This is the moving end of a drone's three-limbed arm, where the limbs, a suction hose and the tool meet; three are built a year. From its centre, in the plane of the wrists, three cross axles of 8 mm diameter and 48 mm length lie 55 mm out, one straight down and the others 120 degrees on, and the rods on their ends swing up to 36 degrees toward the middle; a hose of 46 mm bore comes from behind and needs 22 mm to grip. The tool's seat crosses the axis 15 mm ahead and dips 5 degrees; the tool has a 50 mm bore and three M3 screws evenly spaced 35 mm out, one of them lowest, and between it and this piece a filter is sealed by a foam ring of 41.5 to 49.4 mm diameter. The tool's mouth, 168 mm ahead, carries 0.5 kg or a pull of 13 N.

Three lugs, a hose stub and a tilted seat point in different directions, so at three a year I print them as one piece in PA12 powder.

A 5 mm hexagonal web, 88 mm across flats, joins the lugs. Each lug is 15 mm round, 34 mm wide and bored 8.3 mm for its axle. It leaves 7 mm of axle free at each end, so the rods can swing inward past it.

In front, an 82 mm disc is cut off at 5 degrees to make the seat. At the lowest screw it is still 5.9 mm thick, enough for a 5 mm threaded insert. A pilot 49.5 mm across and 2 mm high centres the tool's bore and backs the foam ring.

The hose stub is 22 mm long and 46.5 mm across, a slight stretch for the hose, with a 47.5 mm barb near its end. Its 41.5 mm bore matches the foam ring and leaves a 2.5 mm wall.

CAD program (CadQuery, mm):

```python
"""Platform. The origin is its centre in the plane of the wrists; x points down and z ahead."""

import math
import cadquery as cq

INSERT_D = 4
INSERT_HOLE_L = 7
PRINT_PLAY = 0.5  # on the diameter or width, where a sintered piece slides into or over another
CORNER_R = 6
WRIST_R = 55
ROD_PITCH = 60  # each pair of rods runs parallel on one shoulder
BALL_W = 12
AXLE_D = 8
AXLE_L = ROD_PITCH - BALL_W
LUG_D, LUG_W, PLATFORM_ZS, PLATFORM_AF = 15, 34, (6, 11), 100
SPIGOT_D = 46.5
SPIGOT_L = 22
BARB_H, BARB_L = 0.5, 3
TOOL_DIP = 5
TOOL_Z = 15
TOOL_AF = 56
TOOL_SCREW_R = 35
PILOT_H = 2
SLOT_TURNS = [120 * k for k in range(3)]
TOOL_SEAT = cq.Plane(cq.Location((0, 0, TOOL_Z), (0, TOOL_DIP, 0)))


def polar(r, degrees):
    return r * math.cos(math.radians(degrees)), r * math.sin(math.radians(degrees))


def ring(r, count, start=0):
    return [polar(r, start + 360 * k / count) for k in range(count)]


TOOL_SCREWS = ring(TOOL_SCREW_R, 3)

rear, front = PLATFORM_ZS
web = (
    cq.Workplane("XY", origin=(0, 0, rear))
    .polyline(ring((PLATFORM_AF / 2 - 6) / math.cos(math.radians(30)), 6, 30))
    .close()
    .extrude(front - rear)
    .edges("|Z")
    .fillet(CORNER_R)
)
boss = cq.Workplane("XY", origin=(0, 0, rear)).circle(TOOL_SCREW_R + 6).extrude(TOOL_Z)
above_seat = cq.Workplane(TOOL_SEAT).circle(PLATFORM_AF).extrude(TOOL_Z)
pilot = cq.Workplane(TOOL_SEAT).circle(TOOL_AF / 2 - 3 - PRINT_PLAY / 2).extrude(PILOT_H)  # the tool body's pilot
platform = web.union(boss).cut(above_seat).union(pilot)

lug = (
    cq.Workplane("XZ")
    .polyline([(WRIST_R - 15, rear), (WRIST_R - 5, -4), (WRIST_R + 4, 6), (WRIST_R - 4, front), (WRIST_R - 15, front)])
    .close()
    .extrude(LUG_W / 2, both=True)
    .union(cq.Workplane("XZ").center(WRIST_R, 0).circle(LUG_D / 2).extrude(LUG_W / 2, both=True))
)
for turn in SLOT_TURNS:
    platform = platform.union(lug.rotate((0, 0, 0), (0, 0, 1), turn))

spigot = (
    cq.Workplane("XZ")
    .polyline([
        (0, rear),
        (SPIGOT_D / 2, rear),
        (SPIGOT_D / 2, rear - SPIGOT_L + BARB_L),
        (SPIGOT_D / 2 + BARB_H, rear - SPIGOT_L + BARB_L),
        (SPIGOT_D / 2 - 0.8, rear - SPIGOT_L),
        (0, rear - SPIGOT_L),
    ])
    .close()
    .revolve(360, (0, 0), (0, 1))
)
bore = (
    cq.Workplane("XY", origin=(0, 0, rear - SPIGOT_L - 1))
    .circle(SPIGOT_D / 2 - 2.5)
    .extrude(SPIGOT_L + 2 * TOOL_Z)
)
platform = platform.union(spigot).cut(bore)

axle = cq.Workplane("XZ").center(WRIST_R, 0).circle(AXLE_D / 2 + 0.15).extrude(AXLE_L / 2, both=True)
for turn in SLOT_TURNS:
    platform = platform.cut(axle.rotate((0, 0, 0), (0, 0, 1), turn))

inserts = (
    cq.Workplane(TOOL_SEAT)
    .pushPoints(TOOL_SCREWS)
    .circle(INSERT_D / 2)
    .extrude(-2 * INSERT_HOLE_L)
)
result = platform.cut(inserts)
```
